In a toy's battery pockets, neighbouring AAA cells lie side by side, 10.8 mm apart and head to tail, and this part joins the plus pole of one to the minus pole of the next. Take the point midway between the two cell axes, on the pocket's end wall, as datum.

Ribs form a slot that is open toward the door, with its sides 9.9 mm out and room for sheet 0.3 mm thick. The ribs stand 1.55 mm off the wall, while a cell's plus pole stands out only 1.2 mm from its shoulder. The pocket's roof is 5.4 mm above the datum, and tongues of the door may come within 3.9 mm below it. On the minus side a coil spring, 4.5 mm inside, is soldered on and presses with about 4 N. Current reaches 1.8 A. It must stay in place when cells are changed; 240,000 go into a year's toys.

Nickel-plated brass conducts, solders and does not tarnish at the pole, and at this number it is stamped. The plate is 0.3 mm thick and 19.6 mm wide, 0.1 mm clear of the slot on each side. It reaches 5.4 mm up, to the roof, and 3.6 mm down, just short of the door's tongues.

A flat plate would not touch reliably. The cell's shoulder would come to 1.5 mm from the wall and rest on the ribs at 1.55 mm. So a pip 0.8 mm high is pressed out for the plus pole.

The same pip on the minus side has a 4.4 mm foot, which centres the spring for soldering. With both pips alike, the plate fits whichever cell comes first. A small barb on each edge bites into the ribs as the plate is pushed in, and holds it without glue or heat.

CAD program (CadQuery, mm):

```python
"""Bridge contact."""

import cadquery as cq

CELL_PITCH = 10.8
CONTACT_T, CONTACT_W, CONTACT_BELOW, CONTACT_ABOVE, CONTACT_R = 0.3, 9, 3.6, 5.4, 0.6
CONTACT_PLAY, BARB_H, BARB_Y = 0.1, 0.4, (2.4, 2.8, 4.2)
PIP_D, PIP_H = 2.8, 0.8


def cell_places(count):
    return [((count - 1) / 2 - k) * CELL_PITCH for k in range(count)]


def contact_outline(pips):
    """Corners of a cell contact. A barb on each edge bites into the ribs of the pocket."""
    half = max(pips) + CONTACT_W / 2 - CONTACT_PLAY
    barb = [(half + out, y) for out, y in zip((0, BARB_H, 0), BARB_Y)]
    right = [(half, -CONTACT_BELOW), *barb, (half, CONTACT_ABOVE)]
    return right + [(-x, y) for x, y in right[::-1]]


pips = cell_places(2)

blank = (
    cq.Workplane("XY")
    .polyline(contact_outline(pips))
    .close()
    .extrude(CONTACT_T)
    .edges("|Z")
    .edges("not(<Y or >Y)")
    .fillet(CONTACT_T)
    .edges("|Z")
    .edges("<Y or >Y")
    .fillet(CONTACT_R)
)

places = [(x, 0) for x in pips]
cone = cq.Solid.makeCone(PIP_D / 2 + PIP_H, PIP_D / 2, PIP_H)
cones = cq.Workplane("XY").pushPoints(places).eachpoint(lambda loc: cone.moved(loc))

contact = blank.union(cones.translate((0, 0, CONTACT_T))).cut(cones)

result = contact
```
